- Carries the camera head on the nose of a small aircraft, and leads the body's outside smoothly into the head's round collar.
- Datum: the camera's roll axis, x forward.
- Behind: two bonded shell halves, 1 mm thick, end at x = −12. Their outside there is a rounded section reaching 47 mm to each side, 51 mm up and 49 mm down.
- In front: a collar of 96 mm diameter whose shoulder sits at x = 18. Its 89 mm spigot reaches back to x = 5 and has four M3 radial threads at x = 11.5, at 45° to the vertical.
- A 74 mm round circuit board on the back of the head must pass through.
- Load: 1.5 kg of cameras at 8 g in launch, 118 N pushing aft; the head comes off for service.
- Outdoors, −20 to +40 °C. 300 a year.

One end is a squarish oval and the other a circle, only 30 mm apart. A sintered PA12 ring makes that change without a mould, and it is painted with the body.

At the rear a 12 mm tongue slips inside the shells, set in 1.1 mm for their wall and the adhesive. The inside then tapers and keeps the body's 2° lean, so the wall grows from 3 mm at the shells' edge to between 4.5 and 5 mm where the collar begins.

The bore is 89.2 mm, 0.1 mm a side over the spigot, with a flared mouth to start it. The front face meets the collar's shoulder, so the 118 N of launch goes through the face and not the screws. Four countersunk M3 holes put the heads' tops 47.5 mm from the axis. If the outside kept the body's lean right to the front, its surface at the screws would lie only 47.4 mm out: the heads would stand 0.1 mm proud, and between top and sides the collar's edge would stand up to 0.6 mm proud of the ring. So the lean outside fades to nothing by x = 11.5. From there to the collar the outside is a true 96 mm circle, and the heads lie 0.5 mm below it. The board passes with room to spare.

CAD program (CadQuery, mm):

```python
"""Nose ring. x is as in the brief; the roll axis runs at y = 0, z = 78."""

import math
import cadquery as cq

GLUE = 0.1  # bond line under a skin
WING_Z = 102  # chord plane at the centre line
ANHEDRAL = 4
SHELL = 1.0
FUSELAGE = [
    (-764, 20, 115, 155, 2.0, 2.0),
    (-730, 25, 109, 161, 2.2, 2.2),
    (-672, 30, 96, 164, 2.6, 2.5),
    (-590, 37, 77, 165, 3.1, 3.0),
    (-510, 42, 57, 163, 3.6, 3.6),
    (-400, 45, 36, 158, 3.8, 3.6),
    (-260, 46, 26, 151, 3.8, 3.4),
    (-130, 46, 26, 143, 3.5, 3.3),
    (-50, 47, 28, 134, 2.9, 2.9),
    (0, 47, 29, 128, 2.3, 2.4),
]
SHELL_FRONT = -12
RAMP_START, RAMP_SLOPE, LEAN = -490, 0.155, 2  # the shells' seam climbs to the tail; draft beside it
ROLL_Z = 78
COLLAR_X = (18, 41)
COLLAR_D = 96
COLLAR_SPIGOT_D = 89
COLLAR_REAR = 5
COLLAR_SCREW_X = 11.5
PROP_Z = 135


def tan(angle):
    return math.tan(math.radians(angle))


def cos(angle):
    return math.cos(math.radians(angle))


def sin(angle):
    return math.sin(math.radians(angle))


def polar(radius, angle):
    return radius * cos(angle), radius * sin(angle)


def frame(origin, z, x):
    return cq.Location(cq.Plane(origin=origin, xDir=x, normal=z))


def turned(*points):
    return cq.Workplane("XZ").polyline(points).close().revolve(360, (0, 0, 0), (0, 1, 0)).val()


CLEAR = {2: 2.4, 2.5: 2.9, 3: 3.4, 4: 4.5}
SUNK_HEAD = 2.24  # ISO 10642 head over its thread


def sunk(d, depth):
    """A countersunk hole for a head whose top lies on z = 0; it is open above."""
    head, hole = SUNK_HEAD * d / 2, CLEAR[d] / 2
    return turned((0, 3), (head, 3), (head, 0), (hole, hole - head), (hole, -depth), (0, -depth))


def radial(radius, angles, z):
    return [frame((*polar(radius, a), z), (*polar(1, a), 0), (0, 0, 1)) for a in angles]


DIAGONAL = (45, 135, 225, 315)


def parting_z(x, y):
    return WING_Z + RAMP_SLOPE * max(RAMP_START - x, 0) - abs(y) * tan(ANHEDRAL)


def last_below(values, limit):
    """The index of the last of the rising values that is not over the limit."""
    return sum(value <= limit for value in values) - 1


def fuselage_row(x):
    """The row at x, on curves through the table that never overshoot it."""
    rates = [[(v - u) / (b[0] - a[0]) for u, v in zip(a, b)] for a, b in zip(FUSELAGE, FUSELAGE[1:])]
    slopes = [
        rates[0],
        *([2 * p * q / (p + q) if p * q > 0 else 0 for p, q in zip(a, b)] for a, b in zip(rates, rates[1:])),
        rates[-1],
    ]
    k = min(max(last_below([row[0] for row in FUSELAGE], x), 0), len(rates) - 1)
    h = FUSELAGE[k + 1][0] - FUSELAGE[k][0]
    t = (x - FUSELAGE[k][0]) / h
    row = [
        (1 + 2 * t) * (1 - t) ** 2 * a + t * (1 - t) ** 2 * h * p + t * t * (3 - 2 * t) * b + t * t * (t - 1) * h * q
        for a, b, p, q in zip(FUSELAGE[k], FUSELAGE[k + 1], slopes[k], slopes[k + 1])
    ]
    return (*row, min(parting_z(x, row[1]), PROP_Z))


def arch(row, side, inset, draft=LEAN):
    """The upper or lower half of a cross-section."""
    x, half, belly, crown, upper, lower, mid = row
    half, high, power = half - inset, (crown if side > 0 else belly) - mid - side * inset, upper if side > 0 else lower
    lean, turns = abs(high) * tan(draft), [k * math.pi / 200 for k in range(201)]
    rise = [abs(math.sin(t)) ** (2 / power) if 0 < k < 200 else 0 for k, t in enumerate(turns)]
    fine = [
        cq.Vector(x, (half - lean * r) * math.copysign(abs(math.cos(t)) ** (2 / power), math.cos(t)), mid + high * r)
        for t, r in zip(turns, rise)
    ]
    run = [0]
    for a, b in zip(fine, fine[1:]):
        run.append(run[-1] + (b - a).Length)
    step = run[-1] / 14
    spots = [(last_below(run, step * k), step * k) for k in range(1, 14)]
    points = [
        fine[0],
        *(fine[i] + (fine[i + 1] - fine[i]) * ((s - run[i]) / (run[i + 1] - run[i])) for i, s in spots),
        fine[-1],
    ]
    ways = [cq.Vector(0, -lean, way * high).normalized() * step for way in (1, -1)]
    return cq.Edge.makeSpline(points, tangents=ways, parameters=list(range(len(points))), scale=False)


def stations(start, end):
    count = max(round(abs(end - start) / 22), 3)
    return [start + (end - start) * k / count for k in range(count + 1)]


def ring(row, inset, draft=LEAN):
    return cq.Wire.assembleEdges([arch(row, side, inset, draft) for side in (1, -1)])


def fuselage_length(start, end, inset):
    return cq.Solid.makeLoft([ring(fuselage_row(x), inset) for x in stations(start, end)])


ROLL = frame((0, 0, ROLL_Z), (1, 0, 0), (0, 1, 0))
COLLAR_SCREWS = radial(COLLAR_D / 2 - 0.5, DIAGONAL, COLLAR_SCREW_X)


def nose_blend(x):
    """How far the section has changed from the shells' to the collar's; the change ends at the screws."""
    t = min(max((x - SHELL_FRONT) / (COLLAR_SCREW_X - SHELL_FRONT), 0), 1)
    return t * (2 - t)


def nose_row(x):
    circle = (x, COLLAR_D / 2, ROLL_Z - COLLAR_D / 2, ROLL_Z + COLLAR_D / 2, 2, 2, ROLL_Z)
    return (x, *(a + (b - a) * nose_blend(x) for a, b in zip(fuselage_row(SHELL_FRONT)[1:], circle[1:])))


xs = [SHELL_FRONT + (COLLAR_X[0] - SHELL_FRONT) * k / 6 for k in range(7)]
skin = cq.Solid.makeLoft(
    [ring(nose_row(x), 0, LEAN * (1 - nose_blend(x))) for x in xs]
)  # the lean fades, so that it ends in a true circle
inside = cq.Solid.makeLoft(
    [
        ring(fuselage_row(SHELL_FRONT - 14), 3),
        ring(fuselage_row(SHELL_FRONT), 3),
        ring(nose_row(COLLAR_REAR), 4.5),
    ],
    True,
)
bore = COLLAR_SPIGOT_D / 2 + 0.1
seat = turned(
    (0, COLLAR_REAR - 1),
    (bore, COLLAR_REAR - 1),
    (bore, COLLAR_X[0] - 0.6),
    (bore + 1.6, COLLAR_X[0] + 1),
    (0, COLLAR_X[0] + 1),
)

nose = (
    cq.Workplane(obj=skin)
    .union(cq.Workplane(obj=fuselage_length(SHELL_FRONT - 12, SHELL_FRONT, SHELL + GLUE)))
    .cut(cq.Workplane(obj=inside))
    .cut(cq.Workplane(obj=seat.moved(ROLL)))
)
screw = sunk(3, 6)
for place in COLLAR_SCREWS:
    nose = nose.cut(cq.Workplane(obj=screw.moved(ROLL * place)))

result = nose
```
